This is the air actuator for the little finger of a rehabilitation glove. It lies along the back of the finger, lengthens under pressure to curl it, and shortens under suction to straighten it.

Datum: the inlet cap's middle on the cloth. The actuator's axis runs 11.5 mm above the cloth. Five brackets and a tip cap follow, spaced 21.5, 21.5, 20.7, 19.2, 19.2 and 19.2 mm along the cloth. At rest the last four gaps bend 4, 16, 16 and 16°; at the fist 45, 50, 50 and 50°.

Each bracket grips a 10 mm round neck over 7.4 mm. The caps have 10.06 mm bores with a flat that needs 0.6 mm off the neck. The inlet bore ends 2.4 mm behind its cap's middle, the tip bore 4.7 mm ahead.

The lane is 19 mm wide. Push at least 4 N at the fist at 85 kPa, pull 2.5 N at straight at 30 kPa suction. Limits: 90 kPa and 35 kPa suction. 30,000 a year.

The part has to push, pull and bend to 50° between brackets, so it is a chain of folds: six sections of four, with a plain 10 mm neck for each holder.

The crest is 17.2 mm across, which leaves 0.9 mm a side in the lane. With the 10 mm root the effective area is 145 mm²: 12 N at 85 kPa and 4.4 N at 30 kPa suction, before the folds' own stiffness. What is left at the fist has to be tested.

Blow moulding in a flexible copolyester makes it as one hollow piece with a 0.4 mm wall. The tip is blown shut, so only the inlet neck needs sealing. Crests are rounded to 0.9 mm, because a sharper crest blows thinner just where it flexes most.

It is blown straight and bent to the resting curl as it is fitted. A flat on each end neck sets the caps square to the cloth.

The part in FreeCAD (millimetres):

```python
"""Little bellows."""

import math
import FreeCAD as App
import Part
from FreeCAD import Vector

FOLDS, FOLD_W, CREST_R, ROOT_R = 4, 3.1, 8.6, 5
CREST_ROUND, ROOT_ROUND = 0.9, 0.4  # a sharper crest blows thin
BELLOWS_WALL = 0.4
FOLD_GAP = 0.1
INLET_SEAT, TIP_SEAT, NECK_RUN = 2.4, 4.7, 8  # the necks' ends, from the middle of their caps; the inlet's is trimmed from its run
NECK_FLAT, NECK_ROUND, SEAT_LEAD = 0.6, 3, 0.7
BAND_L = 7.4
BAND_HEIGHT = 11.5
FOLD_START = BAND_L / 2 + FOLD_GAP
LINK_L = 19.2
BRACKET_PITCH = 21.5
FINGER_CURL = 16
SHORT_CURL = 12
KNUCKLE_CURL = 4


def shift(x, y, z):
    return App.Placement(Vector(x, y, z), App.Rotation())


def turn_about(axis, angle):
    return App.Placement(Vector(0, 0, 0), App.Rotation(axis, angle))


def placed(place, shape):
    return shape.transformed(place.toMatrix())


def span(curl):
    """The cloth from one bracket to the next, which is shorter on the inside of a bend."""
    return LINK_L if curl >= SHORT_CURL else BRACKET_PITCH - BAND_HEIGHT * math.radians(curl)


def half_link(curl):
    """From a bracket to the cloth's fold line before the next one."""
    return shift(0, span(curl) / 2, 0) * turn_about(Vector(1, 0, 0), -curl / 2)


def link(curl):
    return half_link(curl) * turn_about(Vector(1, 0, 0), -curl / 2) * shift(0, span(curl) / 2, 0)


def chain(curls, root=App.Placement()):
    """The brackets' places on the cloth, from the resting curl of each section."""
    stations = [root]
    for curl in curls:
        stations.append(stations[-1] * link(curl))
    return stations


def about(curls, datum):
    """The brackets' places as seen from one of them."""
    behind = [chain(curls[k:datum])[-1].inverse() for k in range(datum)]
    return behind + chain(curls[datum:])


LITTLE_CURLS = [0, 0, KNUCKLE_CURL] + [FINGER_CURL] * 3


def arc(centre, radius, start, sweep):
    """An arc in the XZ plane, as its edge and its two ends."""
    points = []
    for angle in (start, start + sweep / 2, start + sweep):
        a = math.radians(angle)
        points.append(centre + Vector(radius * math.cos(a), 0, radius * math.sin(a)))
    return Part.Arc(*points).toShape(), points[0], points[2]


def bellows_fold(wall):
    """One fold about z, less wall: a round crest, two flanks, and a round into each root."""
    crest, root = Vector(CREST_R - CREST_ROUND, 0, 0), Vector(ROOT_R + ROOT_ROUND, 0, FOLD_W / 2)
    flank = math.degrees(math.atan2(root.z, root.x - crest.x) - math.acos((CREST_ROUND + ROOT_ROUND) / (root - crest).Length))
    top, top_start, top_end = arc(crest, CREST_ROUND - wall, -flank, 2 * flank)
    low, low_root, low_flank = arc(Vector(root.x, 0, -root.z), ROOT_ROUND + wall, 180, -flank)
    high, high_root, high_flank = arc(root, ROOT_ROUND + wall, 180, flank)
    axis_low, axis_high = Vector(0, 0, -root.z), Vector(0, 0, root.z)
    profile = Part.Wire([
        top,
        Part.LineSegment(top_end, high_flank).toShape(),
        high,
        Part.LineSegment(high_root, axis_high).toShape(),
        Part.LineSegment(axis_high, axis_low).toShape(),
        Part.LineSegment(axis_low, low_root).toShape(),
        low,
        Part.LineSegment(low_flank, top_start).toShape(),
    ])
    return Part.Face(profile).revolve(Vector(0, 0, 0), Vector(0, 0, 1), 360)


def bellows_section(curl, wall):
    """The folds from one bracket to the next, less wall. The three roots share the resting curl."""
    half, root = math.radians(curl / 2), ROOT_R - wall
    roots = (span(curl) / 2 - FOLD_START - FOLD_W) * math.cos(half) + BAND_HEIGHT * math.sin(half) - FOLD_W * math.cos(half / 3)
    place = BAND_AXIS * shift(0, 0, FOLD_START)
    fold = bellows_fold(wall)
    parts = []
    for k in range(FOLDS):
        parts.append(placed(place * shift(0, 0, FOLD_W / 2), fold))
        place = place * shift(0, 0, FOLD_W)
        if k < FOLDS - 1 and curl:
            pivot, turn = shift(0, roots / math.sin(half), 0), curl / (FOLDS - 1)
            disc = Part.Face(Part.Wire(Part.makeCircle(root)))
            parts.append(placed(place, disc).revolve((place * pivot).Base, Vector(-1, 0, 0), turn))
            place = place * pivot * turn_about(Vector(1, 0, 0), -turn) * pivot.inverse()
        elif k < FOLDS - 1:
            land = 2 * roots / (FOLDS - 1)
            parts.append(placed(place, pin(2 * root, 0, land)))
            place = place * shift(0, 0, land)
    return parts[0].multiFuse(parts[1:])


def neck_flat(wall):
    """What the flat takes from a neck, less wall. It faces the cloth, and clocks the cap."""
    flat, ramp, reach = ROOT_R - NECK_FLAT - wall, BAND_L / 2 - SEAT_LEAD + wall * math.tan(math.radians(22.5)), 2 * NECK_RUN
    outline = [(flat, -reach), (flat + reach, -reach), (flat + reach, ramp + reach), (flat, ramp), (flat, -reach)]
    profile = Part.makePolygon([Vector(-reach, y, z) for y, z in outline])
    return Part.Face(profile).extrude(Vector(2 * reach, 0, 0))


def bellows_neck(wall, shut=False):
    """An end of the bellows toward -z, less wall: the inlet's as blown, or the tip's, which is blown shut."""
    start = wall - TIP_SEAT if shut else -NECK_RUN
    neck = pin(2 * (ROOT_R - wall), start, FOLD_START)
    if shut:
        neck = neck.makeFillet(NECK_ROUND - wall, [e for e in neck.Edges if abs(e.CenterOfMass.z - start) < 1e-3])
    return neck.cut(neck_flat(wall))


def bellows_body(curls, datum=0, wall=0):
    """The outside of a digit's bellows as blown, about its datum bracket, or with a wall the room in it."""
    stations = about(curls, datum)
    neck = pin(2 * (ROOT_R - wall), -FOLD_START, FOLD_START)
    parts = [placed(place, bellows_section(curl, wall)) for place, curl in zip(stations, curls)]
    parts += [placed(place * BAND_AXIS, neck) for place in stations[1:-1]]
    parts.append(placed(stations[0] * BAND_AXIS, bellows_neck(wall)))
    parts.append(placed(stations[-1] * BAND_AXIS * turn_about(Vector(0, 1, 0), 180), bellows_neck(wall, shut=True)))
    return parts[0].multiFuse(parts[1:]).removeSplitter()


def pin(d, start, end):
    return Part.makeCylinder(d / 2, end - start, Vector(0, 0, start))


BAND_AXIS = shift(0, 0, BAND_HEIGHT) * turn_about(Vector(1, 0, 0), -90)
curls = LITTLE_CURLS
datum = 0

bellows = bellows_body(curls, datum)
bellows = bellows.cut(bellows_body(curls, datum, BELLOWS_WALL))
bellows = bellows.cut(placed(about(curls, datum)[0] * BAND_AXIS, pin(4 * ROOT_R, -2 * NECK_RUN, -INLET_SEAT)))

result = bellows
Part.show(result)
```
